- Carries the main toggle switch on the lid of a rover's electronics box, and shows where it is.
- Datum: the lid's top face, at the centre of an 18 mm hole.
- Lid: painted plywood, 6 mm thick.
- Switch: its 13 x 8 mm body hangs down through the hole. Its M6 x 0.75 neck is 8 mm long and takes a nut 2 mm high and 8 mm across flats.
- With the 6 mm lid and the nut the neck would be used up, so the switch cannot sit in the lid itself.
- Must be found at a glance from a few metres, on purple paint.
- Pushed by a finger, some 10 N.
- Sun, dust, a few drops of rain.
- Two a year.

The neck is 8 mm long, so a thin plate over the hole solves the fit: 3 mm of plate and 2 mm of nut leave 3 mm of thread to spare.

I cut it from yellow acrylic. The colour goes right through, stands out on purple and needs no paint, and the laser leaves a clean edge.

The hole is 6.2 mm, for the M6 neck. The outline has eight blunt teeth, 18 mm from the centre at their tips and 14.5 mm at their roots. Even at the roots the plate overlaps the lid's hole by over 5 mm all round. That is enough for a glue joint. The switch's lever is pushed sideways, which tips the plate: 10 N at the lever's tip, 17 mm above the lid, make 170 N mm. That pulls on the glue, and on the paint under it, with less than 0.1 N/mm2, which both bear easily. With the switch's nut tight, plate and switch form one unit.

The model, in build123d:

```python
"""Switch plate."""

import math
from build123d import *

SWITCH_HOLE = 6.2
PLATE_R = (18, 14.5)
PLATE_TEETH = 8
PLATE_T = 3


def polar(radius, angle):
    return radius * math.cos(math.radians(angle)), radius * math.sin(math.radians(angle))


def holes(points, d):
    with Locations(*points):
        Circle(d / 2, mode=Mode.SUBTRACT)


def cog(radii, teeth):
    """The outline of a wheel with blunt teeth."""
    step = 360 / teeth
    return [polar(r, (k + part) * step) for k in range(teeth) for r, part in ((radii[1], -0.35), (radii[0], -0.12), (radii[0], 0.12), (radii[1], 0.35))]


with BuildPart() as plate:
    with BuildSketch():
        Polygon(*cog(PLATE_R, PLATE_TEETH), align=None)
        holes([(0, 0)], SWITCH_HOLE)
    extrude(amount=PLATE_T)

result = plate.part
```
